- Top cover of a soldering fume extractor: leads smoke to the filter, opens to change it, must not hold static.
- Datum, mm: hinge's rear (x), mid-plane (y), bench (z).
- Base: rim z40.2, 212 wide, 3 thick; rear face x14.5. Hinge x10, z41: Ø4.8 pins from y±66 in R10 ears, |y| 76.2–80.4 and beyond 94.
- Cowl: edge from x218.1, z0, leaning forward 12.5°; R38 shoulders, R19.8 lower corners; 4.8 mm lip underneath. Finger scoop 28 wide, centred; floor's rear edge x233.2, underside z87.5.
- Keys at y−47: Ø9.2 at x214.7, Ø8 at x229.7, flaring 20° below z107.
- Filter, 140 square, centre x104: press to z86 with 7 N. Grips at y±69 reach z96; inverted on them, it must block closing.
- Deck foam, 10 wide, press to z79: back x25, sides y±77.5, turning outwards at x182.
- Top z107: 50 N station, 130 × 180; sag ≤2.
- Opening push ≤15 N; stays open. 8,000 yearly.

The cover must carry a station, press the filter and latch itself. I mould it in one piece of static-dissipative ABS.

- **Roof:** 3 mm, with lengthwise ribs every 40 mm, at least 8 mm deep. They raise a 40 mm strip's second moment from 90 to about 500 mm⁴; sag is untested. Their ends press the filter, and an inverted one strikes them.
- **Rim:** side ledges stand on the base, so the station's load bypasses pins and latch.
- **Hinge:** a heel 4.5 mm from the axis meets the rear wall at 105°, with the lid's weight behind the hinge.
- **Latch:** a spring blade, 21.5 mm high and about 1.8 mm thick, hooks 2.5 mm under the scoop's floor, 36 mm from its root. With I = 10.4 mm⁴ and E = 2,200 MPa, clearing it takes 3EI × 2.5 / 36³ = 3.7 N, plus friction.
- **Key holes:** they taper 20°, because the opening lid first moves them back at up to 18° from vertical.

The model, in CadQuery:

```python
"""Lid."""

import cadquery as cq
from math import cos, radians, sin, tan

HALF = 106
HEIGHT = 111
RIM = 40.2
LID_EDGE = 41
TOP = 107
REAR = 14.5
WALL, REAR_WALL, RIB, GAP, DRAFT = 3, 3.5, 1.7, 0.3, 1
SLOPE = tan(radians(DRAFT))
LEAN = 12.5  # of the seam with the cowl
LID_SEAM = 217.3
SHOULDER = [(-12, 5), (35, 7), (82, 11), (129, 17.5), (176, 28), (223, 39.5)]  # station and radius of the lid's shoulder
LID_CORNER = 19
LAP = 4
LEDGE_END = 206.5
HINGE = (10, LID_EDGE)
EAR_R = 10
KNUCKLE_Z = 61
PIN_D = 6
BORE_CHAMFER = 0.5
EAR_Y, HUB_R, KNUCKLE_WALL, CHEEK, END_PLAY, OPEN = 94, 7.2, 2.2, 4.2, 0.5, 105
NOTCH_R, KNUCKLE_END = EAR_R + 0.6, EAR_Y - END_PLAY
INNER_CHEEK, BRACE_X, LEADER_Y = KNUCKLE_END - 3 * CHEEK, 30, 20
FORK_Y = INNER_CHEEK - END_PLAY - CHEEK / 2  # an inner ear carries the pin's tip
KNURL_L = 10
JOURNAL_D = 4.8
JOURNAL_PLAY = 0.2
SCOOP_X = 233.2
SCOOP_DEEP = 17
SCOOP_WALL = 2.5
BLADE_X, BLADE_Y, BLADE_Z, BLADE_T, BLADE_ROOT = 231, (-15, 36), (81, 102.5), 2, 24
CATCH = 2.5
LATCH_PLAY = 0.3
LATCH_STROKE = 4.5
TEETH_Y = (-4, 0, 4)
HOOK_Z = TOP - SCOOP_DEEP - SCOOP_WALL - LATCH_PLAY
FILTER = 140
FILTER_H = 23
FILTER_X = 104
FILTER_Z = 63
DECK_Z = (34, 75)
FITTED_T = 4.05
GUIDE_X = (27.5, 182)
GUIDE_Y = 77.5
BEAM_X = 189
BEAM_H = 12
KEY_X, SPEED_DOME, LIGHT_DOME = (214.7, 229.7), (9.2, HEIGHT - TOP), (8, 2.6)  # domes: across and high, over the lid
KEY_Y = -47
KEY_CONE = 20
KEY_GAP = 1.1
FAR = 300


def leaning(origin, angle=LEAN):
    """A plane across the product that looks forward and down."""
    return cq.Plane(origin=origin, xDir=(0, 1, 0), normal=(cos(radians(angle)), 0, -sin(radians(angle))))


def seam(station, z):
    """(x, z) on a leaning seam."""
    return station + z * tan(radians(LEAN)), z


def rear(z, inset=0):
    """(x, z) on the drafted rear wall."""
    return REAR + inset + abs(z - RIM) * SLOPE, z


def side(z, inset=0):
    """(y, z) on the drafted side wall."""
    return HALF - inset - abs(z - RIM) * SLOPE, z


def on_ear(angle, r=EAR_R):
    return HINGE[0] + r * cos(radians(angle)), HINGE[1] + r * sin(radians(angle))


def both_sides(body):
    return body.mirror("XZ", union=True)


def across(points, y0=-FAR, y1=FAR):
    """A side outline (x, z), drawn out across the product."""
    return cq.Workplane("XZ", origin=(0, y1, 0)).polyline(points).close().extrude(y1 - y0)


def along(points, x0=-10, x1=FAR):
    """An end outline (y, z), drawn out along the product."""
    return cq.Workplane("YZ", origin=(x0, 0, 0)).polyline(points).close().extrude(x1 - x0)


def ahead(plane):
    """All that lies in front of the plane."""
    return cq.Workplane(plane).box(2 * FAR, 2 * FAR, FAR, centered=(True, True, False))


def pad(origin, w, h, depth, draft=DRAFT, plane="XY"):
    """A block that is w x h on the plane and narrows away from it."""
    less = abs(depth) * tan(radians(draft))
    return (
        cq.Workplane(plane, origin=origin)
        .rect(w, h)
        .workplane(offset=depth)
        .rect(w - 2 * less, h - 2 * less)
        .loft(ruled=True)
    )


def disc(r, y0=-FAR, y1=FAR):
    """A cylinder about the hinge."""
    return cq.Workplane("XZ", origin=(HINGE[0], y1, HINGE[1])).circle(r).extrude(y1 - y0)


def section(station, half, z0, z1, r):
    """A leaning section of the lid."""
    k = 1 / cos(radians(LEAN))
    y0, v0 = half + (RIM - z0) * SLOPE, z0 * k
    y1, v1 = half - abs(z1 - RIM) * SLOPE, z1 * k
    profile = cq.Workplane(leaning((station, 0, 0))).polyline([(y0, v0), (y1, v1), (-y1, v1), (-y0, v0)]).close()
    return profile.val().fillet2D(r, profile.vertices(">Z").vals())


def pin_bore():
    """The pin's whole bore. Only the journal's part cuts the lid; the knurl's seat, its shoulder and the lead-in lie in the base's ears."""
    seat, r, end = PIN_D / 2, (JOURNAL_D + JOURNAL_PLAY) / 2, FORK_Y - CHEEK
    mouth = seat + 2 * BORE_CHAMFER
    return (
        cq.Workplane("XY", origin=(HINGE[0], 0, HINGE[1]))
        .polyline([
            (0, end), (r, end), (r, HALF - KNURL_L), (seat, HALF - KNURL_L),
            (seat, HALF - BORE_CHAMFER), (mouth, HALF + BORE_CHAMFER), (mouth, FAR), (0, FAR),
        ])
        .close()
        .revolve(360, (0, 0, 0), (0, 1, 0))
    )


def hood(inset):
    """The lid's form, or the room under it."""
    form = cq.Solid.makeLoft([section(x, HALF - inset, DECK_Z[0], TOP - inset, r - inset) for x, r in SHOULDER])
    body = cq.Workplane(obj=form).intersect(ahead(leaning((REAR + inset * REAR_WALL / WALL, 0, RIM), DRAFT)))
    if not inset:
        body = body.faces("<X").edges("not <Z").fillet(1.5)
    return body


def lid_outline():
    z = LID_EDGE
    body = across([(-FAR, z), seam(LID_SEAM, z), seam(LID_SEAM, FAR), (-FAR, FAR)])
    return body.edges("|Y").edges("<Z").edges(">X").fillet(LID_CORNER)


def guide_outline(width, reach):
    """The line round the filter along which the lid closes on the deck."""
    (x0, x1), w = GUIDE_X, width / 2
    half = [(x0 - w, GUIDE_Y + w), (x1 - w, GUIDE_Y + w), (x1 - w, reach), (x1 + w, reach), (x1 + w, GUIDE_Y - w), (x0 + w, GUIDE_Y - w)]
    return half + [(x, -y) for x, y in reversed(half)]


def knuckle_room(wall):
    r, apex = EAR_R - wall, KNUCKLE_Z - 1.9 * wall
    return (
        disc(r)
        .union(across([
            (HINGE[0] - r - 0.3, 30), (BRACE_X, 30), (BRACE_X, LID_EDGE), rear(LID_EDGE),
            (REAR - 0.2, apex), (REAR - 1.2, apex), on_ear(138, r), on_ear(180, r),
        ]))
        .cut(across([rear(LID_EDGE), (BRACE_X, LID_EDGE), (REAR - 0.2, apex)]))
    )


def knuckle_pockets():
    """Core the knuckle out from below, and slot it for the inner ears. Its middle is as thick as the rear wall, and leads the melt there."""
    room = knuckle_room(KNUCKLE_WALL)
    notch = (
        cq.Workplane("XZ", origin=(0, FAR, 0))
        .moveTo(-2, 30)
        .lineTo(HINGE[0], 30)
        .lineTo(HINGE[0], HINGE[1] - NOTCH_R)
        .threePointArc((HINGE[0] + NOTCH_R, HINGE[1]), (HINGE[0], HINGE[1] + NOTCH_R))
        .lineTo(-2, HINGE[1] + NOTCH_R)
        .close()
        .extrude(2 * FAR)
    )
    slot = room.union(notch)
    cores = [(knuckle_room(REAR_WALL), 0, 2 * LEADER_Y + 2)]
    for way in (-1, 1):
        cores += [
            (room, way * (LEADER_Y + FORK_Y) / 2, FORK_Y - LEADER_Y),
            (slot, way * FORK_Y, CHEEK + 2 * END_PLAY),
            (room, way * (KNUCKLE_END - 1.5 * CHEEK), CHEEK),
        ]
    return cq.Workplane("XY").newObject(
        [body.intersect(pad((0, y, 30), FAR, wide + 0.2, KNUCKLE_Z, 0.6)).val() for body, y, wide in cores]
    )


def blade_slot():
    """Frees the latch blade from the lid's top."""
    (y0, y1), z0, z1 = BLADE_Y, BLADE_Z[1], TOP - WALL + 0.1
    at = (BLADE_X - BLADE_T, (y0 + y1 - 1) / 2, (z0 + z1) / 2)
    return pad(at, y1 - y0 + 1, z1 - z0, 45, -0.6, plane="YZ")


def latch():
    """A spring blade whose square teeth hook under the cowl's scoop. One gusset backs its root, the other ends its stroke."""
    y0, y1, top, tip = BLADE_Y[0], BLADE_Y[1] + BLADE_ROOT, TOP - WALL + 0.5, SCOOP_X + CATCH
    tooth = across([(BLADE_X, BLADE_Z[0]), (BLADE_X + 0.5, BLADE_Z[0]), (tip - 0.1, HOOK_Z - 0.8), (tip, HOOK_Z - 0.05), (BLADE_X, HOOK_Z)])
    blade = pad((BLADE_X, (y0 + y1) / 2, top), BLADE_T, y1 - y0, BLADE_Z[0] - top, DRAFT / 2)
    for y in TEETH_Y:
        blade = blade.union(tooth.intersect(pad((BLADE_X, y, HOOK_Z + 1), 20, BLADE_T + 0.3, -10)))
    for x, y, z in ((BLADE_X, BLADE_Y[1] + RIB, BLADE_Z[0] + 1), (BLADE_X - BLADE_T / 2 - LATCH_STROKE, 0, HOOK_Z)):
        gusset = across([(x - 22, top), (x - 3, z), (x - 0.2, z), (x, top)])
        blade = blade.union(gusset.intersect(pad((x, y, TOP), 50, RIB, -30, DRAFT / 2)))
    return blade


def key_holes():
    long = WALL + 0.5
    holes = []
    for x, (d, _) in zip(KEY_X, (SPEED_DOME, LIGHT_DOME)):
        r = d / 2 + KEY_GAP
        holes.append(cq.Solid.makeCone(r + long * tan(radians(KEY_CONE)), r, long, cq.Vector(x, KEY_Y, TOP - long)))
    return cq.Workplane("XY").newObject(holes)


def make_knuckle():
    heel = (  # stops the open lid
        cq.Workplane("XZ", origin=(HINGE[0], FAR, HINGE[1]))
        .transformed(rotate=(0, 0, DRAFT - OPEN))
        .center(REAR - HINGE[0] + EAR_R / 2, 0)
        .rect(EAR_R, 3 * EAR_R)
        .extrude(2 * FAR)
    )
    end = KNUCKLE_END
    ends = [(end - 0.2, 30), (end - 0.05, LID_EDGE), (end - 0.4, 65)]
    return (
        disc(EAR_R)
        .union(across([HINGE, rear(LID_EDGE, 1), rear(KNUCKLE_Z + 1.1, 1), on_ear(138)]))
        .cut(across([(HINGE[0], 20), (30, 20), (30, KNUCKLE_Z), rear(KNUCKLE_Z, 1), rear(LID_EDGE, 1), HINGE]))
        .cut(heel)
        .union(disc(HUB_R))
        .intersect(along(ends + [(-y, z) for y, z in reversed(ends)]))
    )


def make_ribs():
    ceiling, frame = TOP - WALL, FILTER_Z + FILTER_H
    x0, x1 = FILTER_X - FILTER / 2, FILTER_X + FILTER / 2
    rib = pad(
        ((GUIDE_X[0] + BEAM_X) / 2, 0, ceiling + 0.5), BEAM_X - GUIDE_X[0], RIB, frame - ceiling - 0.5, DRAFT / 2
    ).cut(across([(x0 + 6, frame - 1), (x1 - 4, frame - 1), (x1 - 18, ceiling - 8), (x0 + 20, ceiling - 8)]))
    ribs = pad((BEAM_X, 0, TOP), RIB + 0.1, FAR, -WALL - BEAM_H, DRAFT / 2)
    for y in (-60, -20, 20, 60):
        ribs = ribs.union(rib.translate((0, y, 0)))
    brace = across([(REAR, LID_EDGE), (BRACE_X - 4, LID_EDGE + 0.5), (BRACE_X - 0.6, LID_EDGE + 6), (BRACE_X, TOP), (REAR, TOP)])
    brace = brace.intersect(pad((0, KNUCKLE_END - CHEEK / 2, TOP), FAR, 2.2, RIM - TOP, DRAFT / 2))  # backs the knuckle
    z = DECK_Z[1] + FITTED_T
    guide = (
        cq.Workplane("XY", origin=(0, 0, z))
        .polyline(guide_outline(RIB - 0.5, HALF))
        .close()
        .workplane(offset=TOP - z)
        .polyline(guide_outline(RIB + 0.1, HALF))
        .close()
        .loft(ruled=True)
    )
    return ribs.union(both_sides(brace)).union(guide).intersect(hood(WALL / 2))


def make_lid():
    ledge = along([side(RIM, 4), side(RIM, 1.2), side(LID_EDGE, 1.1), side(LID_EDGE, 4)], HINGE[0] + EAR_R + 1, LEDGE_END)
    return (
        hood(0)
        .intersect(lid_outline())
        .union(both_sides(ledge))  # stands on the base's rim
        .cut(hood(WALL))
        .cut(hood((WALL - GAP) / 2).intersect(ahead(leaning((LID_SEAM - LAP - 1, 0, 0)))))  # laps the cowl
        .union(make_ribs())
        .union(latch())
        .cut(both_sides(disc(NOTCH_R, KNUCKLE_END, FAR)))
        .union(make_knuckle())
        .cut(knuckle_pockets())
        .cut(both_sides(pin_bore()))
        .cut(blade_slot())
        .cut(key_holes())
    )


result = make_lid()
```
